Design the fixed base of a brushless outer-rotor motor for a drone. z = 0 is its mounting face, and z points to the propeller.

- Mount below: a deck 3 mm thick with a 20 mm hole, M3 x 8 screws from below on a 32 mm circle at 45°, and four air slots 8 mm wide on radius 23.5, spanning 44° between their end centres, at 0, 90, 180 and 270°.
- Bearings: two 688 (8 x 16 x 5), at z = 0 to 5 and 16 to 21. A wave washer, 15.6 mm across and 0.9 mm high when fitted, preloads the upper one from below.
- A circlip under the lower bearing needs 15 mm of free diameter.
- Stator: 22 mm bore, z = 9 to 19; its coils reach down to z = 7.
- The turning magnet ring, 67 mm outside, starts at z = 6.
- Loads: 51 N upward through the lower bearing, 1.3 N m on the stator, 5,200 rpm.
- 72 a year, for use outdoors.

Bearings, stator and pilot must share one axis, so this is a turned part in 6061, cut from both ends. Slots and threads follow on the mill.

The lower bearing is pressed into a 15.986 mm seat. Thrust pushes it up against a ledge 1 mm wide, with 51 N on 47 mm², or about 1 MPa. The upper seat is 16.010 mm, so that ring can slide and the wave washer can preload both bearings.

The flange is 66 mm across and 5 mm thick. That gives the M3 screws 5 mm of thread and leaves 1 mm under the magnet ring. A 25 mm shoulder lifts the stator to z = 9, so its coils clear the flange by 2 mm. The tube above is 21.96 mm across, which leaves 0.02 mm a side for the bond that takes the torque. Below, a spigot 2 mm long centres the motor in its mount. Four slots continue the mount's air path to the coils.

The part in OpenSCAD (millimetres):

```openscad
// Motor base.

$fn = 192;
eps = 0.01;

M3 = 3;
LEAD_IN = 0.4;
VENT_R = 23.5;
VENT_W = 8;
VENT_ARC = 44;
MOTOR_PCD = 32;
MOTOR_PILOT = 20;
BASE_D = 66;
BASE_T = 5;
BASE_SPIGOT = 2;
BASE_SHOULDER_D = 25;
BASE_TOP = 21;
BEARING_D = 16;
BEARING_W = 5;
BEARING_STEP = 14;
BEARING_SEAT = BEARING_D - 0.014;
FLOATING_SEAT = BEARING_D + 0.01;
BEARING_SPRING = [12.8, 15.6, 0.9]; // under the upper outer ring, which slides; it takes up 0.2 either way
SPRING_Z = BASE_TOP - BEARING_W - BEARING_SPRING[2];
STATOR_BORE = 22;
STATOR_Z = 9;
SLIP = 0.02; // a side, off each pilot and bonded seat
BASE_TUBE_R = STATOR_BORE / 2 - SLIP;
BASE_PILOT_R = MOTOR_PILOT / 2 - SLIP;

function polar(r, angle) = [r * cos(angle), r * sin(angle)];

module arc_slot(r, middle, arc, width) {
    steps = 24;
    angles = [for (i = [0 : steps]) middle - arc / 2 + i * arc / steps];
    polygon(concat(
        [for (i = [0 : steps]) polar(r + width / 2, angles[i])],
        [for (i = [steps : -1 : 0]) polar(r - width / 2, angles[i])]
    ));
    for (s = [-1, 1])
        rotate(middle + s * arc / 2)
            translate([r, 0])
                circle(d = width);
}

module turned_body() {
    seat = BEARING_SEAT / 2;
    upper = FLOATING_SEAT / 2;
    step = BEARING_STEP / 2;
    tube = BASE_TUBE_R;
    pilot = BASE_PILOT_R;
    c = LEAD_IN;

    rotate_extrude()
        polygon([
            [seat + c, -BASE_SPIGOT],
            [pilot - c, -BASE_SPIGOT],
            [pilot, c - BASE_SPIGOT],
            [pilot, 0],
            [BASE_D / 2, 0],
            [BASE_D / 2, BASE_T],
            [BASE_SHOULDER_D / 2, BASE_T],
            [BASE_SHOULDER_D / 2, STATOR_Z],
            [tube, STATOR_Z],
            [tube, BASE_TOP - c],
            [tube - c, BASE_TOP],
            [upper + c, BASE_TOP],
            [upper, BASE_TOP - c],
            [upper, SPRING_Z],
            [step, SPRING_Z],
            [step, BEARING_W],
            [seat, BEARING_W],
            [seat, c - BASE_SPIGOT]
        ]);
}

module motor_holes() {
    for (a = [45, 135, 225, 315])
        translate(polar(MOTOR_PCD / 2, a))
            circle(d = M3);
}

module motor_vents() {
    for (a = [0, 90, 180, 270])
        arc_slot(VENT_R, a, VENT_ARC, VENT_W);
}

difference() {
    turned_body();
    translate([0, 0, -eps])
        linear_extrude(BASE_T + 2 * eps) {
            motor_holes();
            motor_vents();
        }
}
```
